Hollow motor shaft of a robot joint. Heights count from the rear bearing's inner face; plus is toward the brake.

- Wave generator: 24 mm bore, -58.5 to -45; key 3 x 3 x 10 centred at -51.75; circlip DIN 471 at its outer end.
- Lip seal on 25 mm, -43.9 to -39.9.
- Front bearing 25 x 37 x 7, -38.7 to -31.7, pressed on.
- Rotor ring: 51 mm bore, -31.5 to -4.5, bonded.
- Rear bearing 25 x 37 x 7, 0 to 7. It slides on and locates the shaft both ways.
- Brake hub: 25 mm bore, 7 to 15.6; key 2 x 2 x 6 centred at 10.2. A nut M25 x 0.5, 15.6 to 19, clamps hub and bearing.
- Inside the brake end: a bearing 21 mm across and 4 mm wide, ending at 19, on a 1 mm spring.
- A 15 mm tube runs through and turns separately.
- Load: 3 N m, 3000 rpm, about 170 N thrust.
- 4,500 a year.

Everything sits on one axis, so the shaft is turned from C45 in one piece and its seats are ground. The seal track is hardened, because the lip rubs there at 3.9 m/s.

Diameters step so that each piece reaches its seat: 24 mm for the wave generator, 25 mm for seal and bearings, 28.5 mm for the bearing shoulders. The front journal is a few microns over 25 mm for the press fit. The rear one is a few microns under, so bearing and hub slide on by hand and the nut clamps them against the shoulder.

The seal track is ground to 24.98 mm, give or take 0.005, from -45 to -39.2. At the front journal's 25.006 mm it would be up to 0.016 mm larger than the front bearing's bore, so the bearing would be pressed right across it and could score it, and a scored track leaks. At 24.98 mm it clears the bore, which is at least 24.99 mm, and stays within the h11 (24.87 to 25 mm) that the lip needs. A taper 0.5 mm long then leads the bearing onto its journal.

The rotor's seat is a 50.95 mm drum with a 52.6 mm collar that stops the ring. It is solid down to the bore, simple to turn but heavy.

The 17 mm bore clears the tube by 1 mm all round. At the brake end it opens to 21 mm, 5 mm deep, for bearing and spring.

The 3 x 3 key sees 3 / 0.012 = 250 N. Its seat leaves 1.7 mm of wall. A relief groove ends the fine thread.

CAD program (CadQuery, mm):

```python
"""Large motor shaft. z runs toward the brake; the rear bearing's inner face, the brief's zero, is at z = 34."""

import cadquery as cq

CENTRE_FIT = 0.003  # the pilots of gear and carrier, and the bearing rings that slide into place
BOND = 0.025
BEARING_FIT = 0.003  # k5
TRACK_FIT = 0.01  # the seal's track, 24.98 mm +-0.005, which the front bearing slides across
LEAD_IN = 0.5

nose = -60.5
roller_w = 18
gear_w, cup = 10, 22
cam_hub_t = 4
key = (3, 10, 1.8)  # width, length, depth; DIN 6885 A
clip_t, clip_root_r, clip_edge = 1.2, 11.45, 1.7  # DIN 471
seal_t = 4
shaft_r, bearing_w, shoulder_r, shaft_bore_r = 12.5, 7, 14.25, 8.5
stack_z, stack = 4.5, 23
rotor_bore_r, rear_z = 25.5, 34
carrier_top = 43
tube_bearing = (21, 4)

MAGNET_OVERHANG = 2
SEAL_STOP = 0.6
RUNNING_GAP = 0.8
BRAKE_KEY = (2, 6, 1.2)  # width, length, depth; DIN 6885 A
FRICTION_T = 0.8
WHEEL_T = 1.5
PLATE_T = 0.8
SPRING_HEIGHT = 1
WHEEL_Z, SHAFT_END = 2.5, 10  # above the carrier
RELIEF = 0.9
RELIEF_DEPTH = 0.4

seat_z = nose + roller_w + cup  # the gear case meets the housing here
gear_top = seat_z + gear_w
preload_z = gear_top + SEAL_STOP + seal_t + 0.2
front_z = preload_z + SPRING_HEIGHT
front_top = front_z + bearing_w
stack_top = stack_z + stack
rear_top = rear_z + bearing_w
brake_key_z = rear_top + BRAKE_KEY[1] / 2 + 0.2
cam_r = shaft_r - 0.5
cam_start, cam_top = seat_z - cam_hub_t, gear_top - 0.5
key_z = (cam_start + cam_top) / 2
clip_start = cam_start - clip_t - 0.1
shaft_start = clip_start - clip_edge
shaft_end = carrier_top + SHAFT_END
pocket_r, floor = tube_bearing[0] / 2 + CENTRE_FIT, shaft_end - tube_bearing[1] - SPRING_HEIGHT
plate_z = carrier_top + WHEEL_Z + WHEEL_T + FRICTION_T
spring_top = plate_z + PLATE_T + SPRING_HEIGHT
relief_r, relief_start = shaft_r - RELIEF_DEPTH, spring_top - RELIEF


def parallel_key(width, length, depth, r, z):
    """In its seat in a shaft of radius r."""
    return cq.Workplane("YZ", origin=(r - depth, 0, z)).slot2D(length, width, 90).extrude(width)


def shaft_section():
    """The front bearing slides across the seal's track and is pressed on its journal. The rear bearing and the brake hub slide on, and a nut clamps them on a fine thread."""
    journal, rear, cam_seat = shaft_r + BEARING_FIT, shaft_r - CENTRE_FIT, cam_r - CENTRE_FIT
    track, track_end = shaft_r - TRACK_FIT, front_z - LEAD_IN
    seat, drum, collar = rotor_bore_r - BOND, front_top + RUNNING_GAP, stack_top + MAGNET_OVERHANG
    return [
        (shaft_bore_r, shaft_start),
        (cam_seat - LEAD_IN, shaft_start),
        (cam_seat, shaft_start + LEAD_IN),
        # clip groove
        (cam_seat, clip_start),
        (clip_root_r, clip_start),
        (clip_root_r, cam_start),
        (cam_seat, cam_start),
        # seal track and front bearing
        (cam_seat, cam_top),
        (track - 0.15, cam_top),
        (track, cam_top + 0.15),
        (track, track_end),
        (journal, front_z),
        (journal, front_top),
        (shoulder_r, front_top),
        # rotor seat and collar
        (shoulder_r, drum),
        (seat - LEAD_IN, drum),
        (seat, drum + LEAD_IN),
        (seat, collar),
        (rotor_bore_r + 0.8, collar),
        (rotor_bore_r + 0.8, collar + 1),
        (shoulder_r, collar + 1),
        # rear bearing and brake hub
        (shoulder_r, rear_z),
        (rear, rear_z),
        (rear, relief_start),
        # thread relief and thread
        (relief_r, relief_start),
        (relief_r, spring_top),
        (shaft_r, spring_top),
        (shaft_r, shaft_end - 0.3),
        (shaft_r - 0.3, shaft_end),
        # tube bearing pocket
        (pocket_r + 0.3, shaft_end),
        (pocket_r, shaft_end - 0.3),
        (pocket_r, floor),
        (shaft_bore_r, floor),
    ]


result = (
    cq.Workplane("XZ")
    .polyline(shaft_section())
    .close()
    .revolve(360, (0, 0), (0, 1))
    .cut(parallel_key(*key, cam_r, key_z))
    .cut(parallel_key(*BRAKE_KEY, shaft_r, brake_key_z))
)
```
